A robot's wrist is driven from one side of a fork; on the other side this part joins it to a ball bearing, and two motor leads pass through the middle. Count from the bearing's outer face toward the wrist. The bearing is 25 × 37 × 7 mm, and its outer ring floats in a 37 mm seat that is open to the outside. The wrist's ear begins at 11.6 mm, with a bore of 24.5 mm and 7.5 mm deep; an M4 thread in the ear points at the axis 15 mm in. The part must go in from outside after the wrist stands in the fork. The leads, 5 and 4.2 mm, lie in a liner 19 mm outside. The joint swings through 255° and puts up to 350 N across the bearing. We need 400 a year.

The liner sets the inside at 19 mm and the bearing sets the outside at 25, which leaves a 3 mm wall. That is ample: 350 N at 8 mm from the ear bends the 24.5 mm shank by 2.8 N m, about 3 MPa.

I turn it from C45 bar and grind journal and shank in one holding, so that they run true to each other. The journal is 25.012 mm, a light press in the bearing. The shank is 24.485 mm and slides into the ear by hand.

Between them a collar of 28.5 mm, 4.6 mm long, sets the distance from bearing to ear. It is smaller than the 37 mm seat, so the whole part enters from outside. The shank stops 0.5 mm short of the ear's depth, and a set screw in the ear's thread locks it. The steel is blackened against rust.

The model, in OpenSCAD:

```openscad
// Trunnion.

$fn = 96;

LEAD_IN = 0.5;                           // chamfer at the mouth of every seat that fits
SLIP = 0.03;                             // play of an h7 pilot in its H7 seat, off the shaft
BEARING_FIT = 0.012;

TRUNNION_BEARING = [25, 37, 7];          // 6805
TRUNNION_Y = -60;
TRUNNION_SEAT_Y = TRUNNION_Y - TRUNNION_BEARING[2];
MODULE = 1;
GEAR_TEETH = 72;
PINION_TEETH = 24;
POD_ANGLE = -42;
POD_Y = MODULE * (GEAR_TEETH + PINION_TEETH) / 2 * sin(POD_ANGLE);
POST = 23.8;
EAR_Y = POD_Y - POST;
EAR_T = 8;
EAR_SPOT_DEPTH = 0.5;
EAR_SEAT_D = 24.5;
EAR_SEAT_Y = EAR_Y + EAR_SPOT_DEPTH;
EAR_SEAT_DEPTH = EAR_T - EAR_SPOT_DEPTH;

TRUNNION_BORE = 19;
TRUNNION_COLLAR = 28.5;
TRUNNION_BACK = -1;
TRUNNION_JOURNAL = (TRUNNION_BEARING[0] + BEARING_FIT) / 2;   // radius
TRUNNION_SHANK = (EAR_SEAT_D - SLIP / 2) / 2;                 // radius; the shank slides into the wrist
TRUNNION_STEP = EAR_SEAT_Y - TRUNNION_SEAT_Y;
TRUNNION_L = TRUNNION_STEP + EAR_SEAT_DEPTH - 0.5;


module trunnion_profile() {
    inside = TRUNNION_BORE / 2;
    collar = TRUNNION_COLLAR / 2;
    width = TRUNNION_BEARING[2];
    polygon([
        [inside, TRUNNION_L - LEAD_IN],
        [inside + LEAD_IN, TRUNNION_L],
        [TRUNNION_SHANK - LEAD_IN, TRUNNION_L],
        [TRUNNION_SHANK, TRUNNION_L - LEAD_IN],
        [TRUNNION_SHANK, TRUNNION_STEP],
        [collar, TRUNNION_STEP],
        [collar, width],
        [TRUNNION_JOURNAL, width],
        [TRUNNION_JOURNAL, TRUNNION_BACK + LEAD_IN],
        [TRUNNION_JOURNAL - LEAD_IN, TRUNNION_BACK],
        [inside + LEAD_IN, TRUNNION_BACK],
        [inside, TRUNNION_BACK + LEAD_IN]
    ]);
}


rotate_extrude() trunnion_profile();
```
